One small servo tilts a drone's camera through 90°. This gear passes the motion from the servo to a pinion fixed to the camera.

- Pinion: acetal, 20 teeth thinned by 0.05 mm, module 0.5, pressure angle 20°, 2.4 mm wide; 16.25 mm between axes.
- Servo: torque up to 0.02 N m; output spline of 20 teeth, 3.9 mm over the tips, 2.6 mm long, of which the last 2.4 mm lie beyond the pinion's face, with a pilot for a 1.4 mm tapping screw in its end.
- The servo should turn less than 60° for the full tilt.
- The servo's axis is 4.15 mm above a deck. The gear dips through a slot in it, 3.2 mm wide, which starts 0.3 mm on the servo's side of the pinion's face.
- It must run quietly without oil.
- Make 50,000 a year.

The axis distance and the pinion fix a wheel of 45 teeth. The servo then turns 90 × 20/45 = 40°. The pinion rolls over only five teeth, so a full wheel would be wasted. Nine teeth cover the travel, with one spare before it and two after.

PA6 runs dry and quietly, and moulding forms teeth and spline together. At the 11.25 mm pitch radius, 0.02 N m is 1.8 N on a tooth, about 4 MPa at its root. Teeth on both gears are thinned by 0.05 mm, so the wheel can grow or the axes close in by 0.1 / (2 tan 20°) = 0.14 mm before the flanks jam. The tips meet the roots sooner, after 0.625 - 0.5 = 0.125 mm. PA6 swells by about 0.7% in ordinary air and 1.2% in lasting damp, which is 0.08 and 0.14 mm at the tips, 11.75 mm from the axis. A wheel moulded to the drawn size when dry could therefore jam. The mould must be cut so that the wheel has the drawn size once it has taken up moisture in ordinary air. Damp then adds 0.06 mm and leaves 0.065 mm for errors of moulding and axes.

The toothed part is 2.4 mm thick and passes the slot. A 6.6 mm hub clears the deck by 0.85 mm and is 1 mm thicker, which gives the screw a seat beyond the 2.4 mm spline socket. The socket has 0.04 mm of play on the diameter and a lead-in. A 1.6 mm hole passes the screw that holds the gear on.

The model, in build123d:

```python
"""Tilt sector. Nine teeth of a wheel of 45; tooth 0 is in mesh with the camera level.
The origin is on the servo's axis, with +x toward the pinion; z = 0 is the side toward the servo, level with the pinion's face."""

import math
from build123d import *

CUT = Mode.SUBTRACT
LEAD_IN = 0.3
MODULE = 0.5
SECTOR_TEETH = 45
GEAR_FACE = 2.4
BACKLASH = 0.05
SPLINE_D, SPLINE_ROOT_D, SPLINE_TEETH, SPLINE_H, SPLINE_FIT = 3.9, 3.5, 20, 2.4, 0.04  # the servo's output is the 20T 3.9 mm micro servo spline
BIG, SMALL = 1.7, 1.4  # tapping screws
CLEAR = {BIG: 1.9, SMALL: 1.6}


def funnel(x, y, d, mouth, way, lead=LEAD_IN):
    """The lead-in of a hole of diameter d that runs up (way 1) or down (-1) from its mouth."""
    return Solid.make_cone(d / 2 + lead, d / 2 - 0.1, lead + 0.1, Plane((x, y, mouth), z_dir=(0, 0, way)))


def teeth_outline(teeth, numbers):
    """Points along involute teeth of 20 degrees, thinned by the backlash; tooth 0 points along +x."""
    pitch = MODULE * teeth / 2
    base, root, tip = pitch * math.cos(math.radians(20)), pitch - 1.25 * MODULE, pitch + MODULE
    involute = lambda r: math.tan(a := math.acos(min(1, base / r))) - a
    half = lambda r: (math.pi * MODULE / 2 - BACKLASH) / (2 * pitch) + involute(pitch) - involute(r)
    radii = [root + (tip - root) * k / 4 for k in range(5)]
    return [[[(r * math.cos(a := 2 * math.pi * n / teeth + way * half(r)), r * math.sin(a)) for r in radii[::-way]] for way in (-1, 1)] for n in numbers]


def toothed_face(teeth, numbers, closing=()):
    flanks = [flank_points for tooth in teeth_outline(teeth, numbers) for flank_points in tooth]
    edges = [Edge.make_spline([Vector(*p) for p in points]) for points in flanks]
    edges += [Edge.make_line(a[-1], b[0]) for a, b in zip(flanks, flanks[1:])]
    rest = [flanks[-1][-1], *closing, flanks[0][0]]
    return Face(Wire(edges + [Edge.make_line(a, b) for a, b in zip(rest, rest[1:])]))


def spline(play, z0, z1):
    """The servo's serrated output, or with play the socket for it."""
    tooth = [(SPLINE_ROOT_D, -0.42), (SPLINE_D, -0.08), (SPLINE_D, 0.08), (SPLINE_ROOT_D, 0.42)]
    corners = [Vector((d + play) / 2, 0, z0).rotate(Axis.Z, 360 * (k + part) / SPLINE_TEETH) for k in range(SPLINE_TEETH) for d, part in tooth]
    return Solid.extrude(Face(Wire.make_polygon(corners)), (0, 0, z1 - z0))


with BuildPart() as sector:
    with BuildSketch():
        add(toothed_face(SECTOR_TEETH, range(-1, 8), [(-0.5, 2.4), (0.5, -2.4)]))
        Circle(3.3)
    extrude(amount=GEAR_FACE)
    with BuildSketch(Plane.XY.offset(GEAR_FACE)):
        Circle(3.3)
    extrude(amount=1)
    add(spline(SPLINE_FIT, 0, SPLINE_H), mode=CUT)
    add(funnel(0, 0, SPLINE_ROOT_D, 0, 1, 0.4), mode=CUT)
    Hole(CLEAR[SMALL] / 2)

result = sector.part
```
